A small motor in a toy quadcopter needs a pinion on its shaft. Datum: the motor's front face, depths measured downward from it.
- Motor shaft: 1.0 mm, knurled, 4.2 mm long.
- Mating gear: acetal, 54 teeth, module 0.3, 20°, profile shift -0.3, axis 9.6 mm away, teeth from 1.4 to 3.4 mm deep. Backlash 0.08 mm.
- The motor is pushed into its sleeve with the pinion already on, so the pinion must pass a 4.6 mm hole in a lip that ends 0.9 mm deep.
- The housing's floor is 6.1 mm deep.

The motor gives up to 1.1 mN m at 34,300 rpm. The pinion has to stay on by its own grip, without glue. Quantity: 400,000 a year.

With 9.6 mm between axes and 54 teeth on the gear, the pinion has 2 x 9.6/0.3 - 54 = 10 teeth. So few would be badly undercut at 20°; a profile shift of +0.3 reduces that and thickens the roots. The tip diameter is 3.75 mm, which passes the 4.6 mm hole.

Nylon is chosen because it wears well against acetal, better than acetal on itself. The tooth force is 1.1/1.5 = 0.73 N.

The body is 4 mm long, from 0.9 to 4.9 mm deep, so it covers the gear's face with room for height errors. The 0.98 mm bore is blind and takes in 3.3 mm of shaft; past its 0.15 mm lead-in it grips 3.15 mm. Its 0.7 mm floor stops the pinion at the right depth. Between bore and tooth root 0.7 mm of wall remains. All teeth lie in one half of the mould, so no parting line crosses them.

The model, in FreeCAD:

```python
"""Pinion. z = 0 is its closed lower end, 4.9 mm below the motor's front face; z points up, toward the motor."""

import math
import FreeCAD as App
import Part
from FreeCAD import Vector

MODULE = 0.3
PINION_TEETH = 10
SHIFT = 0.3
BACKLASH = 0.08
PINION_FACE, PINION_FLOOR = 4, 0.7
MOTOR_SHAFT_D = 1
PIN_GRIP = 0.02


def bore(d, mouth, floor, lead):
    """A straight hole from its mouth down to its floor, with a lead-in."""
    hole = Part.makeCylinder(d / 2, mouth - lead - floor, Vector(0, 0, floor))
    return hole.fuse(Part.makeCone(d / 2, d / 2 + lead, lead, Vector(0, 0, mouth - lead)))


def teeth_outline(teeth, shift):
    """A spur gear with 20 degree involute flanks; a tooth lies on +x."""
    pressure, pitch_r = math.radians(20), MODULE * teeth / 2
    base_r = pitch_r * math.cos(pressure)
    tip_r = pitch_r + MODULE * (0.95 + shift)
    root_r = pitch_r - MODULE * (1.25 - shift)

    def involute(r):
        angle = math.acos(min(base_r / r, 1))
        return math.tan(angle) - angle

    def half(r):
        thickness = MODULE * (math.pi / 2 + 2 * shift * math.tan(pressure)) - BACKLASH / 2
        return thickness / (2 * pitch_r) + involute(pitch_r) - involute(r)

    def spot(r, angle):
        return Vector(r * math.cos(angle), r * math.sin(angle), 0)

    start_r = max(root_r, base_r)
    radii, step = (start_r, (start_r + tip_r) / 2, tip_r), 2 * math.pi / teeth
    edges = []
    for k in range(teeth):
        rising = [spot(r, k * step - half(r)) for r in radii]
        falling = [spot(r, k * step + half(r)) for r in reversed(radii)]
        gap = [spot(root_r, k * step + half(root_r)), spot(root_r, (k + 1) * step - half(root_r))]
        if root_r < base_r:
            edges.append(Part.makeLine(spot(root_r, k * step - half(root_r)), rising[0]))
        edges.append(Part.Arc(*rising).toShape())
        edges.append(Part.makeLine(rising[-1], falling[0]))
        edges.append(Part.Arc(*falling).toShape())
        if root_r < base_r:
            edges.append(Part.makeLine(falling[-1], gap[0]))
        edges.append(Part.makeLine(*gap))
    return Part.Face(Part.Wire(edges))


pinion = teeth_outline(PINION_TEETH, SHIFT).extrude(Vector(0, 0, PINION_FACE))
pinion = pinion.cut(bore(MOTOR_SHAFT_D - PIN_GRIP, PINION_FACE, PINION_FLOOR, lead=0.15))

result = pinion
Part.show(result)
```
